This cover closes the palm of a small left prosthetic hand over its circuit board. Objects are pressed against it with about 60 N.

Datum: wrist centre; x toward the elbow, y out of the palm, z toward the thumb.
- Back covers meet it at y=8; one has a lip up to y=14.5 beyond z=−28.
- Knuckle pins, x/y/z: −69/8/24.5, −73.5/6/7.5, −69/7/−9.5, −62/9.5/−26. Knuckles belong to the back covers.
- Chassis posts with M2 threads end at −50/16/11.5, −27/16/−25.5, −18/17/−12.
- Side screw, 2.2 mm, at −17/8/−30.6.
- Board leads reach y=19.9 near the centre.
- The thumb's hinge fills the corner x>−39, z>7.5; its stop ledge, up to y=24, reaches in to z=6 from x=−30 to −9.
- The wrist's hub, 28 mm across and 20 wide, turns at the datum about an axle some 9° off z; the yoke round it is 35 wide.
- Nine rubber discs, 10 × 1.5, x/z: −57/19, −60/5.5, −56.5/−7, −49.5/−19, −46/0.5, −39/−9, −38/−20, −31/0, −26/−15.
- Removable for service; 120 a year.

The palm is a free-form skin with openings for hinge, knuckles and wrist, so it is printed in aluminium powder and painted.

The board's leads set its height. The palm rises to about y=22; less the 1.6 mm wall, that leaves 0.5 mm at most over the highest lead. In nylon (1700 MPa) a hard grip would close that gap: 60 N on one disc in the middle of a field about 35 mm square would bend the skin by 0.6 mm with its edges clamped, and by about 1.2 mm with them free to turn, so it would press on the leads. The cover is therefore AlSi10Mg at 70,000 MPa, painted inside too, to insulate it from the board. The same 1.6 mm gives less than 0.05 mm, at some 2.7 times the weight, about 14 g.

Where the three screws pass, 5.5 mm pillars reach down from the skin to the chassis posts. The screws then clamp solid material, and a hard grip goes through the pillars too. The countersunk heads lie 0.9 mm below the surface at their middles, away from the object held. The one at x=−27, z=−25.5 is sunk 1.5 mm: the palm rounds off there and falls about 1.2 mm across half the head, whose outer edge would stand about 0.3 mm proud at 0.9 mm. That still leaves about 0.9 mm of pillar under it.

Each rubber disc has a recess 10.2 mm wide and 0.6 mm deep. That keeps it from being pushed sideways, while 0.9 mm stands proud to grip. Near the palm's edges the skin curves away: on a flat floor the disc at −57/19 would have no shoulder toward the thumb, the one at −38/−20 hardly any toward the little finger. The floors of these two follow the skin, 0.6 mm below it, and the rubber bends to them. The other seven are flat. At −60/5.5 that leaves only about 0.2 mm of shoulder toward the fingers, where glue must hold the disc: the skin is thinner there, and a floor that followed it would leave less than 0.4 mm.

The corner at the thumb is cut away, with a wall of its own round the recess that keeps the board covered. From x=−30 toward the wrist, past the board's end, the hinge's ledge stands in place of that wall. Three machine screws and the side screw release the cover, without disturbing the back.

The part in CadQuery (millimetres):

```python
"""Palm shell, printed in AlSi10Mg and painted inside too."""

import math
import cadquery as cq

CHEEK_R = 12.5
CHEEK_OUT = 17.5
BRIDGE_FRONT = -19
BRIDGE_HALF = 9
MODULE = 0.5
TEETH = 20
WHEEL_W = 4.1
WORM_R = 3
WHEEL_R = MODULE * TEETH / 2
CENTRES = WHEEL_R + WORM_R
MOTOR_X = 8.8
HOUSING_HALF = 6
FOOT_END = 24
FOOT_BOTTOM = 1.5
RUNNING = 0.05
BEAM_T = 1.2
LINK_T = 1
BEAM_Z = WHEEL_W / 2  # a beam and a link lie on each side of the wheel
LINK_Z = BEAM_Z + BEAM_T + RUNNING
LINK_ROOM, LOBE_ROOM = LINK_Z + LINK_T + 0.3, 8.5
HAND_ROLL, HAND_YAW = 8, 5
HAND_ROWS = [((-66.5, -72, -77.5, -76), (6, 3.5, 2.5, 4), (12, 10.5, 9.5, 11), -30, 28, 0.2),
             ((-65, -71.5, -76.5, -73.5), (1.5, -0.5, -1.5, 0), (15.5, 13.5, 12.5, 14), -32.5, 31, 0.8),
             ((-62, -69, -73.5, -70), (-2.5, -4.5, -5.5, -3.5), (17.5, 16.5, 15.5, 16), -34, 32.5, 0.9),
             ((-57, -63.5, -67.5, -64), (-6, -8.5, -9.5, -7.5), (19, 19.5, 18.5, 17.5), -34.5, 33, 0.6),
             ((-50, -54, -57, -55), (-7, -9.5, -10.5, -8), (20, 21.5, 21.5, 18.5), -34, 31.5, 0.3),
             ((-41, -43, -44, -43), (-7.5, -11, -11, -8), (20.5, 22, 22, 19), -33.5, 28.5, 0),
             ((-31, -31, -31, -31), (-8, -12, -12, -8.5), (20.5, 22, 22, 19), -32.5, 25.5, 0),
             ((-18, -18, -18, -18), (-8.5, -12, -12.5, -9.5), (19.5, 21.5, 21.5, 19), -32, 23, 0),
             ((-4, -4, -4, -4), (-7, -11, -11, -9), (16, 18, 18, 16), -29, 20, 0)]
HAND_EDGE_R, HAND_WALL, KEY_BEVEL = 9.5, 1.6, 0.15  # the palm's edge is flattened by this share where the thumb shuts on it
KNUCKLE_R = 13.5
KNUCKLE_HALF = 9.6
PALM_EDGE = [(-9, 45), (-9, -20, 10), (-7, -45)]  # x, z
BLACK_EDGE = [(-100, 17.5), (-70, 16, 5), (-66, 10, 8), (-62, -3.5, 3), (-54, -6.5, 10), (-46, -9, 4), (-39, -19, 12), (-31, -28, 8), (-27, -45), (-100, -45)]
PARTING_Y, BLACK_LIP_Y, HAND_SEAM = 8, 14.5, 0.3
DECK_Y = 11.5
SEAT_T = 4
PALM_SCREWS = [(-50, 11.5, 16), (-27, -25.5, 16), (-18, -12, 17)]  # x, z, and y of the post's end
HEEL_SCREW = (-17, PARTING_Y, -30.6)
PALM_PADS = [(-57, 19), (-60, 5.5), (-56.5, -7), (-49.5, -19), (-46, 0.5), (-39, -9), (-38, -20), (-31, 0), (-26, -15)]
PALM_PAD_D = 10
PAD_SINK = 0.6
EDGE_PADS = [(-57, 19), (-38, -20)]  # the palm rounds off under these two
FINGERS = {  # at, splay, flex, start of travel
    "Index": ((-69, 8, 24.5), 11, 11, -12),
    "Middle": ((-73.5, 6, 7.5), 8, 9.5, -41),
    "Ring": ((-69, 7, -9.5), 1, 20, -44),
    "Little": ((-62, 9.5, -26), -9, 29, -40),
}
SWING_AT = (-22, 18.5, 14)
SWING_TILT = 5
BARREL_HALF = 6.5
SWING_LUG_R = 6
SWING_LUG_T = 8.5
SWING_GAP = 0.3
HINGE_L = 19
RECESS_X, RECESS_Z = -39, 7.5
LEDGE_X, LEDGE_Y, LEDGE_Z, LEDGE_R = -30, (14, 24), (6, 11), 2  # the ledge on which the opposed thumb's base stops


def even(rows, count):
    """Rows at even steps, on curves that pass through the given ones and never overshoot them."""
    steps = [max(abs(v - u) for u, v in zip(a, b)) for a, b in zip(rows, rows[1:])]
    rates = [[(v - u) / h for u, v in zip(a, b)] for a, b, h in zip(rows, rows[1:], steps)]
    slopes = [rates[0], *([2 * p * q / (p + q) if p * q > 0 else 0 for p, q in zip(a, b)] for a, b in zip(rates, rates[1:])), rates[-1]]
    out = []
    for i in range(count):
        s, k = i * sum(steps) / (count - 1), 0
        while k < len(steps) - 1 and s > steps[k]:
            s, k = s - steps[k], k + 1
        t, h = s / steps[k], steps[k]
        out.append([(1 + 2 * t) * (1 - t) ** 2 * a + t * (1 - t) ** 2 * h * p + t * t * (3 - 2 * t) * b + t * t * (t - 1) * h * q
                    for a, b, p, q in zip(rows[k], rows[k + 1], slopes[k], slopes[k + 1])])
    return out


def closed_curve(points):
    return cq.Wire.assembleEdges([cq.Edge.makeSpline([cq.Vector(*p) for p in points], periodic=True, parameters=list(range(len(points) + 1)))])


def hand_skin(wall=0.0):
    """The body of the hand without its knuckles; with a wall, the room inside it."""
    rows = [(*x, *back, *palm, z0, z1, dip) for x, back, palm, z0, z1, dip in HAND_ROWS]
    if wall:
        front = HAND_ROWS[2]
        rows = [(*(-58.5 - 2.5 * k for k in range(4)), *(y + 1 for y in front[1]), *front[2], *front[3:]), *rows[3:]]
    wires, rows = [], even(rows, 16)
    for n, row in enumerate(rows):
        x, back, palm, z0, z1, dip = row[:4], [y + wall for y in row[4:8]], [y - wall for y in row[8:12]], row[12] + wall, row[13] - wall, row[14]
        edge = HAND_EDGE_R - wall
        z = [z0 + edge + (z1 - z0 - 2 * edge) * k / 3 for k in range(4)]
        if n == 0:  # the end face is flat
            x = [x[0] + (x[3] - x[0]) * k / 3 for k in range(4)]
        if n == len(rows) - 1:
            x = [v + wall for v in x]
        lean = (x[3] - x[0]) / (z[3] - z[0]) * (n == 0)

        def across(ys, sag):
            return [p for k in range(4) for p in [(x[k], ys[k], z[k])] + ([((x[k] + x[k + 1]) / 2, (ys[k] + ys[k + 1]) / 2 + sag, (z[k] + z[k + 1]) / 2)] if k < 3 else [])]

        def round_edge(k, way, bevel=0.0):
            mid, half = (back[k] + palm[k]) / 2, (palm[k] - back[k]) / 2
            return [(x[k] + lean * way * edge * out, mid + way * half * up, z[k] + way * edge * out) for up, out in ((-0.69, 0.77), (0, 1), (0.69 - bevel, 0.77 - bevel))]

        points = across(back, dip) + round_edge(3, 1, KEY_BEVEL * min(1, max(0, (x[3] + 70) / 8))) + across(palm, 0)[::-1] + round_edge(0, -1)
        wires.append(closed_curve(points[13:] + points[:13]))
    return cq.Workplane(obj=cq.Solid.makeLoft(wires))


def knuckle_head():
    """The crowned barrel over which a finger turns."""
    turns = [math.radians(a) for a in (-90, -75, -60, -40, -20, 0, 20, 40, 60, 75, 90)]
    full = [0, 0.35, 0.59, 0.81, 0.95, 1, 0.95, 0.81, 0.59, 0.35, 0]
    points = [(KNUCKLE_R * r, KNUCKLE_HALF * math.copysign(abs(math.sin(t)) ** 0.8, t)) for r, t in zip(full, turns)]
    return cq.Workplane("XZ").spline(points, tangents=[(1, 0), (-1, 0)]).close().revolve(360, (0, 0), (0, 1))


def outline(plane, corners):
    """A closed wire on a workplane from corners (x, y) or (x, y, radius)."""
    points, ends = [cq.Vector(c[0], c[1]) for c in corners], []
    for k, (c, p) in enumerate(zip(corners, points)):
        if len(c) < 3:
            ends.append((p, None, p))
            continue
        u, v = (points[k - 1] - p).normalized(), (points[(k + 1) % len(points)] - p).normalized()
        half = u.getAngle(v) / 2
        ends.append((p + u * (c[2] / math.tan(half)), p + (u + v).normalized() * (c[2] * (1 / math.sin(half) - 1)), p + v * (c[2] / math.tan(half))))
    for k, (a, mid, b) in enumerate(ends):
        plane = plane.lineTo(a.x, a.y) if k else plane.moveTo(a.x, a.y)
        if mid is not None:
            plane = plane.threePointArc((mid.x, mid.y), (b.x, b.y))
    return plane.close()


def slab_z(corners, z0, z1):
    return outline(cq.Workplane("XY", origin=(0, 0, z0)), corners).extrude(z1 - z0)


def slab_y(corners, y0=-60, y1=60):
    """An outline in x and z, drawn out along Y."""
    return outline(cq.Workplane("XZ", origin=(0, y1, 0)), corners).extrude(y1 - y0)


def slab_x(corners, x0, x1):
    """An outline in y and z, drawn out along X."""
    return outline(cq.Workplane("YZ", origin=(x0, 0, 0)), corners).extrude(x1 - x0)


def block(x0, x1, y0, y1, z0, z1):
    return cq.Workplane("XY").box(x1 - x0, y1 - y0, z1 - z0, centered=False).translate((x0, y0, z0))


def spun(profile):
    """A turned body from (radius, position) corners."""
    return outline(cq.Workplane("XZ"), profile).revolve(360, (0, 0), (0, 1))


def polar(radius, degrees):
    return radius * math.cos(math.radians(degrees)), radius * math.sin(math.radians(degrees))


def ahead_of(edge):
    """All that lies on the hand's side of a side outline."""
    return slab_y([(-120, edge[0][1]), *edge, (-120, edge[-1][1])])


def yoke_in_hand(body):
    return body.rotate((0, 0, 0), (1, 0, 0), -HAND_ROLL).rotate((0, 0, 0), (0, 1, 0), -HAND_YAW)


def seat(name, body):
    """Puts a body in the hand: X toward the motor, Z along the knuckle pin."""
    at, splay = FINGERS[name][:2]
    return body.rotate((0, 0, 0), (0, 1, 0), splay).translate(at)


SKIN = hand_skin()


def on_palm(x, z):
    """A point of the palm and the normal there."""
    skin = SKIN.val()
    line = cq.Edge.makeLine(cq.Vector(x, 0, z), cq.Vector(x, 50, z))
    hit = max(line.intersect(skin).Vertices(), key=lambda v: v.Y)
    point = cq.Vector(hit.X, hit.Y, hit.Z)
    normal = min(skin.Faces(), key=hit.distance).normalAt(point).normalized()
    return point, normal * math.copysign(1, normal.y)


SWING_FRONT = -BARREL_HALF - SWING_GAP
SWING_END = HINGE_L - BARREL_HALF + 0.2
YOKE_LEAN = math.degrees(math.atan2(BRIDGE_HALF, BRIDGE_FRONT) - math.acos(CHEEK_R / math.hypot(BRIDGE_FRONT, BRIDGE_HALF)))  # where its flanks leave the cheek


def unit_room():
    """What a shell leaves free round a drive unit; open toward the palm."""
    wide = HOUSING_HALF + 0.3
    crown = [(12.25, 2), (11.7, 3.4), (10, 4.4), (10, wide)]
    profile = [(r, -z) for r, z in crown[::-1]] + crown
    rear = [(-13.5, -3), (-13.5, 3), (-10.2, wide), (1, wide), (1, -wide), (-10.2, -wide)]
    return (
        spun([(0, -wide), *profile, (0, wide)])
        .intersect(block(-6.6, 20, -20, 0, -20, 20))
        .union(block(-6.6, 5, -6, 30, -wide, wide))
        .union(slab_x([(0, -wide), *((-r, z) for r, z in profile), (0, wide)], 0, 5))
        .union(slab_x(rear, 1, MOTOR_X + 0.4).intersect(slab_z([(1.5, 0), (1.5, -8.9), (5.5, -13.6), (10, -13.6), (10, 0)], -9, 9)))
        .union(block(4.6, MOTOR_X + 0.4, -1, FOOT_BOTTOM + 0.3, -wide, wide))
    )


def countersink(x, y, z):
    """The hole of an M2 screw to ISO 10642 that comes from the palm side."""
    profile = [(0, -6), (1.15, -6), (1.15, -1.09), (2.3, 0.06), (2.3, 4), (0, 4)]
    return outline(cq.Workplane("XY", origin=(x, y, z)), profile).revolve(360, (0, 0), (0, 1))


def swing_lugs(grow):
    """The block that carries the thumb's hinge."""
    r = SWING_LUG_R + grow
    lugs = slab_x([(-14, -r), (r, -r, r - 0.5), (r, r, r - 0.5), (-14, r)], SWING_FRONT - SWING_LUG_T - grow, SWING_END + grow)
    return lugs.rotate((0, 0, 0), (1, 0, 0), -SWING_TILT).translate(SWING_AT)


def buttress(grow):
    """Ties the rear lug to the wrist seat."""
    return block(-25.5 - grow, -11 + grow, 9, 17.8 + grow, 1 - grow, 10)


def swing_stop(grow, foot):
    """The ledge from lug to lug; the thumb's lead passes under it."""
    top, outer, inner = LEDGE_Y[1] + grow, LEDGE_Z[0] - grow, LEDGE_Z[1]
    return slab_x([(foot, outer), (top, outer, LEDGE_R), (top, inner), (foot, inner)], LEDGE_X - grow, SWING_AT[0] + SWING_END + 2 * grow)


def cradle(name, grow):
    return seat(name, block(7 - 8 * grow, FOOT_END + 2, -1, FOOT_BOTTOM + SEAT_T + grow, -5.2 - grow, 5.2 + grow))


def yoke_room(grow):
    r, front, half = CHEEK_R + grow, BRIDGE_FRONT - grow, BRIDGE_HALF + grow
    return yoke_in_hand(
        cq.Workplane("XY", origin=(0, 0, -CHEEK_OUT - grow))
        .moveTo(*polar(r, YOKE_LEAN))
        .lineTo(front, half)
        .lineTo(front, -half)
        .lineTo(*polar(r, -YOKE_LEAN))
        .threePointArc((r, 0), polar(r, YOKE_LEAN))
        .close()
        .extrude(2 * (CHEEK_OUT + grow))
    )


def hand_shell():
    """The palm's half of the hand's shell; open where the drives and the wrist pass."""
    room = (
        hand_skin(HAND_WALL)
        .intersect(ahead_of([(x - HAND_WALL, *rest) for x, *rest in PALM_EDGE]))
        .cut(block(RECESS_X - HAND_WALL, 10, DECK_Y + 0.3, 40, RECESS_Z - HAND_WALL, 50))
    )
    shell = SKIN.intersect(ahead_of(PALM_EDGE))
    knuckle = knuckle_head().intersect(slab_z([(-20, -20), (20, -20), (20, 7.5), (-8, 7.5, 4), (-20, 1)], -20, 20))
    for name in FINGERS:
        shell = shell.union(seat(name, knuckle))
    shell = shell.cut(room).intersect(block(-130, 20, PARTING_Y + HAND_SEAM / 2, 40, -50, 50))

    drive = unit_room()
    lobes = cq.Workplane("XY").circle(LOBE_ROOM).extrude(LINK_ROOM, both=True)
    for name, (at, splay, flex, travel) in FINGERS.items():
        top = 180 - flex - travel + 15  # the slot of beams and links ends here
        for body in (
            drive,
            slab_z([(0, 0), polar(9, top + 20), polar(11.5, top + 2), polar(20, top + 1), (-20, 20), (0, 20)], -LINK_ROOM, LINK_ROOM),
            lobes,
            block(4.6, 16, -CENTRES, PARTING_Y - at[1] + 0.2, -5.5, 5.5),
            block(4.6, MOTOR_X + 0.4, 0, 4.5, -6.3, 6.3),
        ):
            shell = shell.cut(seat(name, body))

    x, y, z = HEEL_SCREW
    for body in (
        block(RECESS_X, 10, PARTING_Y - 0.4, 40, RECESS_Z, 50),
        swing_lugs(0.3),
        buttress(0.3),
        swing_stop(0.3, PARTING_Y),
        cradle("Middle", 0.3),
        cradle("Ring", 0.3),
        block(-26.5, 20, -9.6, 12.2, -11, 9),
        block(-26.5, 20, -7.6, 12.2, -12, 12.5),
        block(-23.4, 20, 1.2, 12.2, 12, 18.4),
        yoke_room(0.6),
        slab_y([(-21.2, 19.5), (-21.2, -12.5), (-18.8, -19.5), (20, -19.5), (20, 19.5)], -14, 12.2),
        yoke_in_hand(spun([(0, -45), (12.5, -45), (12.5, -22), (14.8, -10), (14.8, 12), (0, 12)])),
        cq.Workplane("XY", origin=(x, y, z - 5)).circle(4.5 / 2).extrude(5),
        cq.Workplane("XY", origin=(x, y, z)).circle(2.4 / 2).extrude(4),
    ):
        shell = shell.cut(body)
    return shell


def black_lip(grow):
    """The lip of the black back round the edge of the hand."""
    plan = outline(cq.Workplane("XZ", origin=(0, BLACK_LIP_Y + grow, 0)), BLACK_EDGE).offset2D(grow, "arc")
    return plan.extrude(60).intersect(block(-120, 0, -60, 60, -50, -28 + grow))


def knuckle_zone(name, grow):
    """The knuckles belong to the two back shells."""
    return seat(name, block(-25, 4.7 + grow, -3, 25, (-13 if name == "Little" else -9.2) - grow, (13 if name == "Index" else 9.2) + grow))


def key_bevel():
    """Room on the index knuckle for the thumb, as it shuts on the finger's side."""
    return seat("Index", slab_x([(1.9, 11), (6.4, 7.2), (6.4, 5.8), (9, 5.8), (9, 11)], -20, 12))


def palm_screw_y(x, z):
    return on_palm(x, z)[0].y - (0.9 if z > -20 else 1.5)  # deeper where the palm rounds off


def pad_seat(x, z):
    """The recess of a rubber disc; near the palm's edges its floor follows the skin."""
    point, normal = on_palm(x, z)
    depth = 3 if (x, z) in EDGE_PADS else PAD_SINK
    disc = cq.Workplane(obj=cq.Solid.makeCylinder((PALM_PAD_D + 0.2) / 2, depth + 2, point - normal * depth, normal))
    if (x, z) in EDGE_PADS:
        disc = disc.cut(SKIN.translate(normal * -PAD_SINK))
    return disc


part = hand_shell().cut(black_lip(HAND_SEAM / 2))
for name in FINGERS:
    part = part.cut(knuckle_zone(name, HAND_SEAM))
part = part.cut(key_bevel())
for name in ("Index", "Middle", "Ring"):
    part = part.cut(seat(name, block(4, MOTOR_X + 0.5, -5, 4.6, -7.6, 0)))

post_skin = hand_skin(HAND_WALL / 2)
for x, z, end in PALM_SCREWS:
    post = cq.Workplane("XZ", origin=(x, 30, z)).circle(5.5 / 2).extrude(30 - end)
    part = part.union(post.intersect(post_skin))
for x, z, _ in PALM_SCREWS:
    part = part.cut(countersink(x, palm_screw_y(x, z), z))
for x, z in PALM_PADS:
    part = part.cut(pad_seat(x, z))
part = part.cut(yoke_in_hand(block(-14, 0, 8, 15, -2.5, 2.5)))  # the wrist cable's way

result = part
```
